Please design the inner ring of a tapered roller bearing for car axles, 500,000 a year. Heights are from its back face, on the axis.

It is pressed on a 40 mm shaft against a shoulder with a fillet of up to 1 mm, and is 19 mm wide. Twenty-two tapered rollers run on it, 13.5 mm long and 7.2 mm across at the large end, tapering 1.57° a side. Their axes lean 12.59° and meet at height 131.71; the large ends are 131 mm from there, ground to a 110 mm sphere.

The worst roller presses with 14 kN and is pushed toward its large end with 0.8 kN, which your ring must take, sliding in oil at up to 120 °C. The rollers must also stay on without the outer ring. Their cage lets them move out 0.4 mm, or 0.8 while it is still open for assembly. It is 60 mm across inside near the back and 49.4 at the front.

The rollers fix the raceway: a cone at 11.02° to the same apex. I use 100Cr6, forged, turned, hardened through and then ground.

The 0.8 kN goes into a large rib, 55.5 mm across and 2.85 mm thick at its root, where the undercut bites deepest. Its face is a straight cone at 11.65°, which touches the spherical ends 1.8 mm off their axes, in the middle of a band about 1.2 mm wide.

A 1.5 mm round undercut, slanted 40°, goes 0.3 mm under the raceway and 0.35 under the rib. Both wheels run out in it, and it holds oil.

At the front, a 46.7 mm rib stands 0.77 mm a side over the circle inside the rollers. That is more than the 0.4 mm they can move, and just under the 0.8 that the open cage allows; a 0.3 mm chamfer leads them over. The relief groove beside it leaves 2.25 mm of wall, the thinnest place. The back corner has a 1.5 mm radius to clear the shaft's fillet.

CAD program (FreeCAD, mm):

```python
"""Cone."""

import FreeCAD as App
import Part
from FreeCAD import Vector
from math import asin, atan, cos, degrees, radians, sin, tan

BORE = 40
WIDTH = 19
CUP_BORE = 56.9
CUP_ANGLE = 14 + 10 / 60
BACK_RADIUS, CHAMFER = 1.5, 0.4
ROLLER_D = 7.2
APEX = WIDTH + CUP_BORE / 2 / tan(radians(CUP_ANGLE))  # both raceways and all rollers point at this height
REACH = 131  # from the apex to the rollers' large ends
END_RADIUS, TOUCH = 110, 1.8  # the large end's sphere, 84 % of the reach for an oil wedge, meets the rib so far off its middle
TAPER = degrees(atan(ROLLER_D / 2 / REACH))
ROLLER_ANGLE, CONE_ANGLE = CUP_ANGLE - TAPER, CUP_ANGLE - 2 * TAPER
RIB_ANGLE = ROLLER_ANGLE - degrees(asin(TOUCH / END_RADIUS))
SMALL_RIB, RIB_EDGE = 46.7, 0.3  # the rib keeps the caged rollers on the cone; its edge leads them over
LARGE_RIB = 55.5
GROOVE, GROOVE_FLOOR, GROOVE_HEIGHT = 1, 44.5, 16.5  # grinding relief under the small rib
UNDERCUT, UNDERCUT_CENTRE, UNDERCUT_SLANT = 1.5, (25.4, 3.6), 40  # at the large rib: run-out for both wheels and oil groove


def ray(z, angle):
    """The point (radius, height) of a line that leaves the apex at that angle."""
    return (APEX - z) * tan(radians(angle)), z


def large_rib(r):
    """The point of the large rib's face at that radius: a straight cone that touches the rollers' end spheres."""
    x = (REACH - END_RADIUS) * sin(radians(ROLLER_ANGLE))
    z = APEX - (REACH - END_RADIUS) * cos(radians(ROLLER_ANGLE))
    return r, z - END_RADIUS / cos(radians(RIB_ANGLE)) + (r - x) * tan(radians(RIB_ANGLE))


def slot(start, end, width):
    """The face of a slot with its round ends centred on start and end."""
    along = (end - start).normalize() * (width / 2)
    across = Vector(-along.z, 0, along.x)
    outline = [
        Part.LineSegment(start + across, end + across),
        Part.Arc(end + across, end + along, end - across),
        Part.LineSegment(end - across, start - across),
        Part.Arc(start - across, start - along, start + across),
    ]
    return Part.Face(Part.Wire([curve.toShape() for curve in outline]))


large = [
    (LARGE_RIB / 2 - CHAMFER, 0),
    (LARGE_RIB / 2, CHAMFER),
    (LARGE_RIB / 2, large_rib(LARGE_RIB / 2)[1] - CHAMFER),
    large_rib(LARGE_RIB / 2 - CHAMFER * cos(radians(RIB_ANGLE))),
    large_rib(UNDERCUT_CENTRE[0]),
]
raceway = [ray(UNDERCUT_CENTRE[1], CONE_ANGLE), ray(GROOVE_HEIGHT, CONE_ANGLE)]
small = [
    (SMALL_RIB / 2, GROOVE_HEIGHT),
    (SMALL_RIB / 2, WIDTH - RIB_EDGE),
    (SMALL_RIB / 2 - RIB_EDGE, WIDTH),
]
front = [(BORE / 2 + CHAMFER, WIDTH), (BORE / 2, WIDTH - CHAMFER)]

back_start = Vector(BORE / 2, 0, BACK_RADIUS)
back_end = Vector(BORE / 2 + BACK_RADIUS, 0, 0)
back_middle = Vector(
    BORE / 2 + BACK_RADIUS * (1 - cos(radians(45))),
    0,
    BACK_RADIUS * (1 - sin(radians(45))),
)
back = Part.Arc(back_start, back_middle, back_end).toShape()

points = [Vector(r, 0, z) for r, z in [*large, *raceway, *small, *front]]
outline = Part.makePolygon([back_end, *points, back_start])
section = Part.Face(Part.Wire([*outline.Edges, back]))

groove_start = Vector(GROOVE_FLOOR / 2 + GROOVE / 2, 0, GROOVE_HEIGHT)
groove = slot(groove_start, groove_start + Vector(2 * GROOVE, 0, 0), GROOVE)

undercut_start = Vector(UNDERCUT_CENTRE[0], 0, UNDERCUT_CENTRE[1])
undercut_run = Vector(sin(radians(UNDERCUT_SLANT)), 0, cos(radians(UNDERCUT_SLANT))) * UNDERCUT
undercut = slot(undercut_start, undercut_start + undercut_run, UNDERCUT)

section = section.cut(groove).cut(undercut).Faces[0]

result = section.revolve(Vector(0, 0, 0), Vector(0, 0, 1), 360)
Part.show(result)
```
